The deck is the main floor of a cargo quadcopter: arms are bolted up against it from below, and electronics stand on it. From its centre, with x to the nose, M4 arm bolts arrive on the diagonals at 41 and 72 mm, and each arm pushes up with about 500 N near the outer one. M3 screws hold board stacks on 30.5 mm squares centred at x = 0, where they come from below, and x = -96, where they come from above. M3 posts stand at (±61, ±55.5), (148, ±23) and (-142, ±22) mm. Two camera side plates, 2.5 mm thick, stand on edge at y = ±10.75, each on a tab 12 mm long centred at x = 131, and must be located. The frame's plates are stacked on an 8 mm pin through the deck's centre. No spanner reaches the bolts' ends once the boards are in, and the speed controller gives off up to 34 W into the deck. Leads and accessories need places to be tied; 1,000 a year.

Bolts whose ends no spanner can reach need captive nuts, and the heat needs a metal floor. So the deck is 2 mm 6061-T6 sheet, which takes self-clinching nuts and conducts well; a laminate would do neither. It is routed and anodised.

The holes for the nuts are 5.4 mm for M4 and 4.2 mm for M3. Each nut is pressed in on the face away from its screw's head, so that the screw pulls it into the sheet: on top, but on the underside for the square at x = -96. The posts need only 3.2 mm clearance holes, since their screws end in the posts. The outline is 122 mm wide over the arms and narrows to 55 mm at the nose and 53 mm at the tail, where it leaves 4.5 mm of metal round the posts' centres.

Each camera plate gets a slot 12.05 x 2.55 mm with round reliefs at the corners, so that a square tab seats with 0.05 mm of play. Slots of 25 x 3 mm along the edges take ties and straps. The end ones are centred at x = ±32, which keeps their edges 7.6 mm from the centres of the outer arm nuts and leaves those the metal that they clinch in. Four windows on the centreline save mass.

The part in FreeCAD (millimetres):

```python
"""Deck."""

import math
import FreeCAD as App
import Part
from FreeCAD import Vector

PLATE_T = 2.5  # camera plates
DECK_T = 2
M3_HOLE = 3.2
M3_NUT_HOLE, M4_NUT_HOLE = 4.2, 5.4  # for self-clinching nuts
STACK = 30.5  # the standard 30.5 x 30.5 board pattern
BOLT_R = (41, 72)  # arm bolts, along the arm
WAIST_X, WAIST_Y = 66, 61  # the widened middle, over the arms
NECK_X, NECK_Y, NECK_R = 77, 38, 18
NOSE_X, NOSE_Y = 148, 23  # standoffs
MID_X, MID_Y = 61, 55.5
TAIL_X, TAIL_Y = -142, 22
EAR = 4.5  # metal from an end standoff's centre to the edge
NOSE_SHOULDER, TAIL_SHOULDER = 131, -122
STANDOFFS_MID = [(sx * MID_X, sy * MID_Y) for sx in (1, -1) for sy in (1, -1)]
STANDOFFS_END = [(x, sy * y) for x, y in ((NOSE_X, NOSE_Y), (TAIL_X, TAIL_Y)) for sy in (1, -1)]
SLOT_W = 3
SIDE_SLOT_Y, SIDE_SLOT_L, SIDE_SLOT_X = 32.5, 34, (87, -90)
EDGE_SLOT_Y, EDGE_SLOT_L = 55.5, 25
DECK_STRAP_X = 32  # the deck's slots leave the outer arm nuts the metal that they need to clinch
DECK_WINDOWS = [(92, 50, 42), (48, 22, 30), (-48, 22, 30), (-96, 22, 22)]  # x, length, width
CENTRE_HOLE = 8  # the frame's plates are stacked on a pin of this size
ROTORS = [  # name, arm's angle, hand (1 anticlockwise from above), a blade's angle, a spoke's angle
    ("front right", -45, 1, 2.5, 25),
    ("rear right", -135, -1, 60, 35),
    ("rear left", 135, 1, 88, 10),
    ("front left", 45, -1, 96, 15),
]
CAMERA_X = 138
CAMERA_W = 19
CHEEK_Y = (CAMERA_W + PLATE_T) / 2
TAB_X, TAB_L, TAB_PLAY, RELIEF_D = -7, 12, 0.05, 1.8
VTX_X = -96
SIDES = (1, -1)


def rounded(corners):
    """A face through corners (x, y, radius)."""
    points = [Vector(x, y, 0) for x, y, radius in corners]
    arcs = []
    for i, (x, y, radius) in enumerate(corners):
        corner = points[i]
        back = (points[i - 1] - corner).normalize()
        ahead = (points[(i + 1) % len(points)] - corner).normalize()
        inward = (back + ahead).normalize()
        half_angle = back.getAngle(ahead) / 2
        trim = radius / math.tan(half_angle)
        middle = corner + inward * (radius / math.sin(half_angle) - radius)
        arcs.append((corner + back * trim, middle, corner + ahead * trim))
    edges = []
    for i, (start, middle, end) in enumerate(arcs):
        edges.append(Part.LineSegment(arcs[i - 1][2], start).toShape())
        edges.append(Part.Arc(start, middle, end).toShape())
    return Part.Face(Part.Wire(edges))


def both_sides(half):
    """Corners on the left of the x axis, and their images on the right."""
    return half + [(x, -y, radius) for x, y, radius in reversed(half) if y]


def polar(radius, angle):
    return radius * math.cos(math.radians(angle)), radius * math.sin(math.radians(angle))


def on_arms(radius):
    return [polar(radius, rotor[1]) for rotor in ROTORS]


def circle(x, y, diameter):
    return Part.Face(Part.Wire(Part.makeCircle(diameter / 2, Vector(x, y, 0))))


def slot(x, y, length, width):
    """A slot along x, with its overall length."""
    r = width / 2
    a = length / 2 - r
    return Part.Face(Part.Wire([
        Part.LineSegment(Vector(x - a, y - r, 0), Vector(x + a, y - r, 0)).toShape(),
        Part.Arc(Vector(x + a, y - r, 0), Vector(x + a + r, y, 0), Vector(x + a, y + r, 0)).toShape(),
        Part.LineSegment(Vector(x + a, y + r, 0), Vector(x - a, y + r, 0)).toShape(),
        Part.Arc(Vector(x - a, y + r, 0), Vector(x - a - r, y, 0), Vector(x - a, y - r, 0)).toShape(),
    ]))


def tab_slot(x, y):
    """A slot for a camera plate's tab."""
    a, b = (TAB_L + TAB_PLAY) / 2, (PLATE_T + TAB_PLAY) / 2
    r = RELIEF_D / 2  # reliefs for the tab's corners
    edges = []
    for s in SIDES:
        right, right_top, right_in = [Vector(x + s * px, y + s * py, 0)
                                      for px, py in ((a, b), (a - r, b + r), (a - 2 * r, b))]
        left_in, left_top, left = [Vector(x - s * px, y + s * py, 0)
                                   for px, py in ((a - 2 * r, b), (a - r, b + r), (a, b))]
        edges += [
            Part.Arc(right, right_top, right_in).toShape(),
            Part.LineSegment(right_in, left_in).toShape(),
            Part.Arc(left_in, left_top, left).toShape(),
            Part.LineSegment(left, Vector(x - s * a, y - s * b, 0)).toShape(),
        ]
    return Part.Face(Part.Wire(edges))


WAIST = [(NECK_X, NECK_Y, NECK_R), (WAIST_X, WAIST_Y, 5), (-WAIST_X, WAIST_Y, 5), (-NECK_X, NECK_Y, NECK_R)]
NOSE = [(NOSE_X + EAR, NOSE_Y + EAR, 4), (NOSE_SHOULDER + 8, NOSE_Y + EAR, 6), (NOSE_SHOULDER, NECK_Y, 4)]
TAIL = [(TAIL_SHOULDER, NECK_Y, 4), (TAIL_SHOULDER - 9, TAIL_Y + EAR, 6), (TAIL_X - EAR, TAIL_Y + EAR, 4), (TAIL_X - EAR, TAIL_Y - EAR, 4), (TAIL_X + 1, TAIL_Y - 11, 5)]


def body_plate_slots(strap_x):
    """The slots for ties, straps and the camera plates' tabs, and the standoffs' holes."""
    slots = [slot(x, side * SIDE_SLOT_Y, SIDE_SLOT_L, SLOT_W) for x in SIDE_SLOT_X for side in SIDES]
    slots += [slot(x, side * EDGE_SLOT_Y, EDGE_SLOT_L, SLOT_W) for x in (-strap_x, 0, strap_x) for side in SIDES]
    slots += [tab_slot(CAMERA_X + TAB_X, side * CHEEK_Y) for side in SIDES]
    slots += [circle(x, y, M3_HOLE) for x, y in STANDOFFS_MID + STANDOFFS_END]
    return slots


outline = rounded(both_sides([*NOSE, *WAIST, *TAIL]))
holes = body_plate_slots(DECK_STRAP_X)
holes += [circle(x, y, M4_NUT_HOLE) for radius in BOLT_R for x, y in on_arms(radius)]
holes += [circle(x + sx * STACK / 2, sy * STACK / 2, M3_NUT_HOLE) for x in (0, VTX_X) for sx in SIDES for sy in SIDES]
holes.append(circle(0, 0, CENTRE_HOLE))
for x, length, width in DECK_WINDOWS:
    holes.append(rounded(both_sides([(x + length / 2, width / 2, 5), (x - length / 2, width / 2, 5)])))

up = Vector(0, 0, DECK_T)
deck = outline.extrude(up).cut([hole.extrude(up) for hole in holes])

result = deck
Part.show(result)
```
